Hoses on a hand grease pump are renewed in service, and their R1/8 taper threads wedge and wear whatever port they enter, so a replaceable fitting is wanted between hose and tee, 2,000 a year. The tee offers a G1/8 port, 8.5 mm deep and facing down, in a face 13 mm across; the hose end brings a male thread 10 mm long, of which 7 mm goes in. It must pass grease at 35 bar through an opening of at least 4 mm and be tightened from below, before the hose is fitted, with the 5 mm hexagon key that the fitter already has in hand; a clip elsewhere takes the hose's pull, and the fitting is exposed to splashes.

The key decides the shape. Its hexagon, 5 mm across flats, is broached right through the passage over a 5.1 mm pilot, so the grease's way is also the key's socket. The outside is a turned barrel with two spanner flats, 14 mm apart and 6 long, next to the tee. They are there for the day a hose is renewed: the hose end covers the socket, nothing else would hold a plain barrel, and it might turn out of the tee with the old hose. The flats end where the port's thread does, so the wall round that thread stays whole; round the drilling beyond it they leave 2.6 mm. A spanner thicker than 6 mm can overlap the tee, which is only 13 across.

The barrel is 16.5 mm across and 15 long. Round the G1/8 port that leaves 3.4 mm of wall against the taper thread's wedging. The port is threaded 9 mm deep, 2 more than the hose end uses.

On top a G1/8 stud, 7 mm long, lets the shoulder seat on the tee before the thread bottoms. Its thinnest place is the thread relief, 8.4 mm across, where the hexagon's corners leave 1.3 mm. That is ample for 35 bar, and the clip keeps the hose from bending it. Brass C360 broaches and threads cleanly; nickel plating protects the outside.

The model, in build123d:

```python
"""Hose adapter, drawn upside down: z counts from the shoulder that seats on the tee, toward the hose."""

from math import radians, tan
from build123d import *

class Thread:
    def __init__(self, d, pitch, core):
        self.d, self.pitch, self.core = d, pitch, core


class Fitting:
    """Male thread and its length, body across and long, female thread and its depth, passage."""
    def __init__(self, male, stud, across, length, female, depth, way):
        self.male, self.stud, self.across, self.length = male, stud, across, length
        self.female, self.depth, self.way = female, depth, way


UP = (Align.CENTER, Align.CENTER, Align.MIN)
CUT = Mode.SUBTRACT
POINT = tan(radians(31))  # length of a drill's point for each mm of its radius
G18 = Thread(9.73, 0.907, 8.8)  # ISO 228 G1/8
TAP_ROOM = 2  # drilled beyond the thread of a port
KEY = 5
KEY_PILOT = 5.1
HOSE_ADAPTER = Fitting(G18, 7, 16.5, 15, G18, 9, KEY_PILOT)
HOSE_FLATS = 14  # across the flats, for a spanner


def turned(outline):
    """A solid of revolution about z, from (radius, z) points."""
    with BuildPart() as solid:
        with BuildSketch(Plane.XZ):
            Polygon(*outline, align=None)
        revolve(axis=Axis.Z)
    return solid.part


def relief(thread):
    """Radius and width of the groove in which a thread runs out."""
    return thread.d / 2 - 0.75 * thread.pitch, max(1.5, 1.6 * thread.pitch)


def stud(thread, length):
    """A male thread that hangs from z = 0, with its chamfer and relief."""
    r, (root, width) = thread.d / 2, relief(thread)
    return turned([(0, -length), (root, -length), (r, r - root - length), (r, -width), (root, -width), (root, 0), (0, 0)])


def drilled(d, depth):
    """A hole down from z = 0 that ends in the drill's point."""
    return turned([(0, 0), (d / 2, 0), (d / 2, -depth), (0, -depth - POINT * d / 2)])


def port(thread, depth):
    return drilled(thread.core, depth + TAP_ROOM) + Solid.make_cylinder(thread.d / 2, depth, Plane.XY.offset(-depth))


def fitting(size, body, step=0):
    """A body with a stud below, a port above and a passage between them; the stud starts step under z = 0."""
    with BuildPart() as piece:
        add(body)
        add(Pos(0, 0, -step) * stud(size.male, size.stud - step))
        add(Pos(0, 0, size.length) * port(size.female, size.depth), mode=CUT)
        Hole(size.way / 2)
    return piece.part


def barrel(size, edge=0.5):
    with BuildPart() as body:
        Cylinder(size.across / 2, size.length, align=UP)
        chamfer(body.edges().filter_by(GeomType.CIRCLE), edge)
    return body.part


with BuildPart() as adapter:
    add(fitting(HOSE_ADAPTER, barrel(HOSE_ADAPTER)))
    with BuildSketch():  # its passage takes the key that tightens it
        RegularPolygon(KEY / 2, 6, major_radius=False)
    extrude(amount=HOSE_ADAPTER.length, both=True, mode=CUT)
    with BuildSketch():  # two flats hold it while a hose is unscrewed; they end where the port's thread does
        Circle(HOSE_ADAPTER.across)
        Rectangle(3 * HOSE_ADAPTER.across, HOSE_FLATS, mode=CUT)
    extrude(amount=HOSE_ADAPTER.length - HOSE_ADAPTER.depth, mode=CUT)

result = adapter.part
```
